A 6 mm toothed belt turns round an idler at the front end of a robot arm. The idler stands upright on an M3 screw, its flanges 16 mm across, its axis 11 mm behind the arm's front plate; the foot of its sleeve is 7 mm below the belt's middle. Two M3 screws come through the plate from the front, 4.5 mm to each side of the axis and 12 mm below the belt's middle. Design what holds the idler to the plate. The two strands together pull it away from the plate with up to 100 N. Three in each machine make 450 a year.

The belt pulls above the screws and away from the plate, so the part must not tip. A solid block of 16 x 17 x 10 mm does this. The 100 N act 12 mm above the screw line, and the block's lower edge lies 5 mm below it, so the screws together take 100 + 100 x 12 / 5 = 340 N, or 170 N each. That is light for M3 threads in aluminium 6061.

The block is milled from bar. Its top is the seat for the idler's sleeve, and one upright M3 thread goes right through it. The two fixing threads pass 4.5 mm to either side, which leaves 1.5 mm of metal between the holes. They run through the full 17 mm, so no tap has to stop in a blind hole, and a jig sets their spacing to the plate's.

CAD program (CadQuery, mm):

```python
"""Idler mount. Its origin lies on the idler's axis at the block's underside, 17 mm below the belt's middle; the front plate is toward -y."""

import cadquery as cq

FRONT_PLATE_Y = -340
IDLER_Y = -329
IDLER_MOUNT_Z, IDLER_SCREW_X = (560, 570), (-4.5, 4.5)


def make_idler_mount():
    face, height = FRONT_PLATE_Y - IDLER_Y, IDLER_MOUNT_Z[1] - IDLER_MOUNT_Z[0]
    return (
        cq.Workplane("XY", origin=(0, face, 0))
        .box(16, 6 - face, height, centered=(True, False, False))
        .faces(">Z")
        .workplane(origin=(0, 0, 0))
        .hole(3)
        .faces("<Y")
        .workplane(origin=(0, 0, height / 2))
        .pushPoints([(x, 0) for x in IDLER_SCREW_X])
        .hole(3)
    )


result = make_idler_mount()
```
